Stacked into four cores 11.5 mm long, 4.4 million of these sheets a year form the toothed rotor of a two-phase stepper motor that makes 1.8 degree steps and holds 1.8 N m, about 0.02 N m a sheet. The rotor turns in a 35 mm bore, with a gap of 0.07 mm, against stator teeth 0.85 mm wide; each core is pressed on a knurled shaft seat of 10.2 mm and lies against a ring magnet of 30 mm outside and 10.5 mm inside, whose flux it spreads to its teeth. A core has 22 of these sheets; its 23rd and last is a part of its own, pierced with four 1.5 mm holes 11 mm from the axis, which take the pegs of the sheet before it, so that the core ends flat. The stator's own sheets, 0.5 mm electrical steel, leave a disc from that bore as scrap, and a core has to hold together before it is pressed on.

Two phases make four steps a tooth, so 1.8 degrees needs 360 / (4 × 1.8) = 50 teeth. They are 0.85 mm wide, to match the stator's, at a pitch of 2.19 mm. The gaps between them are 1.25 mm deep.

The stator's scrap disc is the right steel and almost the right size, so the sheet costs no extra strip. In the same progressive die the tooth gaps are punched first, and then the sheet is blanked out at its tips. The tips are ground to 34.86 mm on the shaft, which makes the 0.07 mm gap even.

The bore is 10.17 mm, 0.03 mm tight on the knurl's crests. Four half-sheared pegs, 1.5 mm across and 0.25 mm high, lock each sheet into the next. They sit 11 mm from the axis, in solid steel between bore and teeth.

The model, in build123d:

```python
"""Rotor lamination."""

import math
from build123d import *

SHEET = 0.5
BORE_D = 35
TOOTH_W = 0.85  # stator and rotor, 0.39 of the pitch
ROOT_R = 0.3  # bottom of a tooth gap
LOCK_D = 1.5  # half-sheared pegs lock each sheet in the next
LOCK_H = 0.25
AIR_GAP = 0.07  # outlasts the play and run-out of spigots, seats and bearings, and the shaft's bending under side load and magnetic pull
ROTOR_D = BORE_D - 2 * AIR_GAP
ROTOR_TEETH = 50
ROTOR_TOOTH_H = 1.25
HALF_TOOTH = 180 / ROTOR_TEETH
CORE_BORE_D = 10.17  # 0.03 tight on the knurl's ground crests
ROTOR_LOCKS = 4
ROTOR_LOCK_AT = 11


def polar(radius, angle):
    return Vector(radius, 0).rotate(Axis.Z, angle)


def tooth_gap(tips, pitch_angle, depth):
    """Corners (x, y, radius) of a gap that lies along x between two teeth; depth is negative on the rotor."""
    mouth = polar(tips, pitch_angle / 2 - math.degrees(TOOTH_W / 2 / tips))
    root = Vector(tips + depth, 1.1 * ROOT_R)
    clear = mouth + (mouth - root) * 0.4
    return [(clear.X, clear.Y, 0.8 * ROOT_R), (root.X, root.Y, ROOT_R), (root.X, -root.Y, ROOT_R), (clear.X, -clear.Y, 0.8 * ROOT_R)]


def rounded_outline(corners):
    with BuildSketch() as outline:
        with BuildLine():
            FilletPolyline(*[c[:2] for c in corners], radius=[c[2] for c in corners], close=True)
        make_face()
    return outline.sketch


def rotor_face():
    gap = rounded_outline(tooth_gap(ROTOR_D / 2, 2 * HALF_TOOTH, -ROTOR_TOOTH_H))
    with BuildSketch() as face:
        Circle(ROTOR_D / 2)
        Circle(CORE_BORE_D / 2, mode=Mode.SUBTRACT)
        with PolarLocations(0, ROTOR_TEETH):
            add(gap, mode=Mode.SUBTRACT)
    return face.sketch


face = rotor_face()
locks = ROTOR_LOCKS
lock_at = ROTOR_LOCK_AT
last = False

with BuildPart() as sheet:
    extrude(face, amount=SHEET, dir=(0, 0, 1))
    with BuildSketch():
        with PolarLocations(lock_at, locks):
            Circle(LOCK_D / 2)
    extrude(amount=SHEET if last else LOCK_H, mode=Mode.SUBTRACT)
    if not last:
        with BuildSketch(Plane.XY.offset(SHEET)):
            with PolarLocations(lock_at, locks):
                Circle(LOCK_D / 2)
        extrude(amount=LOCK_H)

result = sheet.part
```
